- Closes a well in a mower's sealed lid, and guides the post on which the outer shell floats.
- Datum: post axis, z 0 on the lid's top face, mm.
- Well: 20.4 across at its floor, 20.9 at the top.
- Post: glass-filled nylon, 10 across. Its 19.8 flange has its top at z −20 at rest and must stop after rising 10.
- A coil spring, 15.5 inside and 17.5 outside, stands on that flange in some wells and pushes up against this part.
- Two 2.9 screws at y ±17.5.
- A rubber boot with a 15.1 cuff grips this part above the lid.
- Load: 78 N upward from the flange, when the mower is snatched up by its shell.
- Rain must stay out of the well. 120,000 a year.

The post slides at every knock, often gritty and never greased, so the guide is acetal, which runs well against filled nylon. Moulding gives the whole part in one shot.

A sleeve reaches down to z −10. Its end is the stop for the post's flange, and at 14.2 to 14.4 mm outside it fits within the spring. The bore starts at 10.25 mm and opens upward with its draft, over a guide length of 16 mm. A single pin forms it, so there is no step to catch on.

The 3 mm flange carries an O-ring groove, 1.15 mm deep for a 1.5 mm cord: 23% squeeze. It lies outside the well's edge and inside both screws. Under 78 N, the 1.85 mm left above the groove sees about 39 N × 5.75 mm / 10.6 mm³ = 21 MPa, well within acetal's strength.

On top, a 16 mm neck stretches the boot's cuff by 6%, which holds it without a clip.

CAD program (FreeCAD, mm):

```python
"""Post cap. Guides the post, and seals its well with an O-ring."""

import math
import FreeCAD as App
import Part
from FreeCAD import Vector

FINE_DRAFT = 0.6
SMALL = (2.9, 2.25, 3.3, 6)
POST_D = 10
LIFT = 10
WELL_Z = 117
POST_FLANGE = 3
POST_EARS = 17.5
CAP_T = 3
CAP_SEAL, CAP_GROOVE = (22, 1.5), (2, 1.15)  # O-ring: bore, cord; its groove: width, depth
SHELF_Z = 140


def lean(height, angle=FINE_DRAFT):
    return abs(height) * math.tan(math.radians(angle))


def peg(d, tip, root):
    """Round bosses or holes along z: d across at the tip, growing toward the root."""
    wide = d / 2 + lean(root - tip)
    return Part.makeCone(d / 2, wide, root - tip, Vector(0, 0, tip))


def outline(radius, ears, ear_r):
    """A disc with a round-ended ear on either side along y."""
    y = math.sqrt(radius**2 - ear_r**2)
    return Part.Wire([
        Part.Arc(Vector(ear_r, -y, 0), Vector(radius, 0, 0), Vector(ear_r, y, 0)).toShape(),
        Part.LineSegment(Vector(ear_r, y, 0), Vector(ear_r, ears, 0)).toShape(),
        Part.Arc(Vector(ear_r, ears, 0), Vector(0, ears + ear_r, 0), Vector(-ear_r, ears, 0)).toShape(),
        Part.LineSegment(Vector(-ear_r, ears, 0), Vector(-ear_r, y, 0)).toShape(),
        Part.Arc(Vector(-ear_r, y, 0), Vector(-radius, 0, 0), Vector(-ear_r, -y, 0)).toShape(),
        Part.LineSegment(Vector(-ear_r, -y, 0), Vector(-ear_r, -ears, 0)).toShape(),
        Part.Arc(Vector(-ear_r, -ears, 0), Vector(0, -ears - ear_r, 0), Vector(ear_r, -ears, 0)).toShape(),
        Part.LineSegment(Vector(ear_r, -ears, 0), Vector(ear_r, -y, 0)).toShape(),
    ])


sleeve, cord, (width, depth) = WELL_Z + POST_FLANGE + LIFT - SHELF_Z, sum(CAP_SEAL) / 2, CAP_GROOVE

cap = Part.Face(outline(15, POST_EARS, 9 / 2)).extrude(Vector(0, 0, CAP_T))
for y in (POST_EARS, -POST_EARS):
    cap = cap.cut(Part.makeCylinder(SMALL[2] / 2, CAP_T, Vector(0, y, 0)))

groove = Part.makeCylinder(cord + width / 2, depth).cut(Part.makeCylinder(cord - width / 2, depth))
cap = cap.cut(groove)

cap = cap.fuse(peg(14.2, sleeve, 0))
cap = cap.fuse(Part.makeCylinder(16 / 2, 3, Vector(0, 0, CAP_T))).removeSplitter()
cap = cap.cut(peg(POST_D + 0.25, sleeve, CAP_T + 3))

result = cap
Part.show(result)
```
